Opposite each servo's output a fork needs a second bearing. This part is fixed to the fork's cheek and carries a plastic bush that turns on a journal.

Measure from the cheek's inner face, down toward the servo. The journal ends 0.7 below it, and on that end sits a screw head 5.8 across and 0.5 high, which keeps the bearing on before the fork is fitted. The servo's thrust pad is 3.2 below the cheek and the case round it 3.5; from 8.8 off the centre the case is thicker. At four of the fourteen joints a flat sheet tab, wider than the bearing, takes the pad's place, also 3.2 below the cheek. The bush is 7.55 outside and 2.2 long, and its lower end must stop 0.2 short of the pad.

The cheek has a 7.5 opening and two M2 clearance holes 4.03 to either side of the centre and 4.03 toward its tip. The M2 x 3.5 screws pass through 1.2 of sheet.

Radial load is 15 N. An assembler must see which way the holes point. Fourteen per robot, 2,800 a year.

It is a round part with a coaxial seat, made in thousands, so it is turned from 6061-T6 bar. The aluminium takes M2 threads in a thin disc and can be anodised, with seat and threads plugged.

The disc is 16 mm across and 2.5 mm thick. The screws reach 3.5 − 1.2 = 2.3 mm into it, so they use nearly all of the thread without coming out at the back. That back face stays 1 mm off the case, and 0.7 mm off the sheet tab at the four joints that have one.

The bush's seat, 7.5 mm in diameter, is bored 1.7 mm deep from the back and grips by 0.05 mm. It ends at a shoulder 0.8 mm below the cheek, which puts the bush's lower end at 3.0 mm, the required 0.2 short of the pad. Above the shoulder a 6.6 mm hole lets the 5.8 mm screw head sit below the face, so the fork can slide over it.

A flat milled 7.2 mm from the centre, on the side of the two holes, shows their direction.

CAD program (FreeCAD, mm):

```python
"""Idler. The fork's second bearing; z = 0 lies against the cheek. Its bush is pressed in from the back, up to a shoulder."""

import math
import FreeCAD as App
import Part
from FreeCAD import Vector

M2 = 2
PIVOT_END = 13.6
PIVOT_LEAD = 0.2
FORK_IN = 14.3
DISC_D, DISC_T = 16, 2.5
HORN_CIRCLE = 11.4
HORN_HOLE = HORN_CIRCLE / 2 * math.sqrt(0.5)
BUSH_SEAT = 7.5
IDLER_RECESS_D, IDLER_RECESS = 6.6, FORK_IN - PIVOT_END + 0.1  # the screw that keeps it on lies below its face
IDLER_HOLES, IDLER_EDGE, IDLER_FLAT = [(-HORN_HOLE, HORN_HOLE), (HORN_HOLE, HORN_HOLE)], 0.4, 7.2  # the flat clocks its holes

profile = [
    (BUSH_SEAT / 2 + PIVOT_LEAD, -DISC_T),
    (DISC_D / 2 - IDLER_EDGE, -DISC_T),
    (DISC_D / 2, -DISC_T + IDLER_EDGE),
    (DISC_D / 2, -IDLER_EDGE),
    (DISC_D / 2 - IDLER_EDGE, 0),
    (IDLER_RECESS_D / 2, 0),
    (IDLER_RECESS_D / 2, -IDLER_RECESS),
    (BUSH_SEAT / 2, -IDLER_RECESS),
    (BUSH_SEAT / 2, -DISC_T + PIVOT_LEAD),
]
points = [Vector(0, r, z) for r, z in profile]
face = Part.Face(Part.makePolygon(points + points[:1]))
# revolved from +y, so that the flat takes the seam away
idler = face.revolve(Vector(0, 0, 0), Vector(0, 0, 1), 360)

for x, y in IDLER_HOLES:
    idler = idler.cut(Part.makeCylinder(M2 / 2, DISC_T + 2, Vector(x, y, -DISC_T - 1)))
idler = idler.cut(Part.makeBox(DISC_D, DISC_D, DISC_T + 2, Vector(-DISC_D / 2, IDLER_FLAT, -DISC_T - 1)))

result = idler
Part.show(result)
```
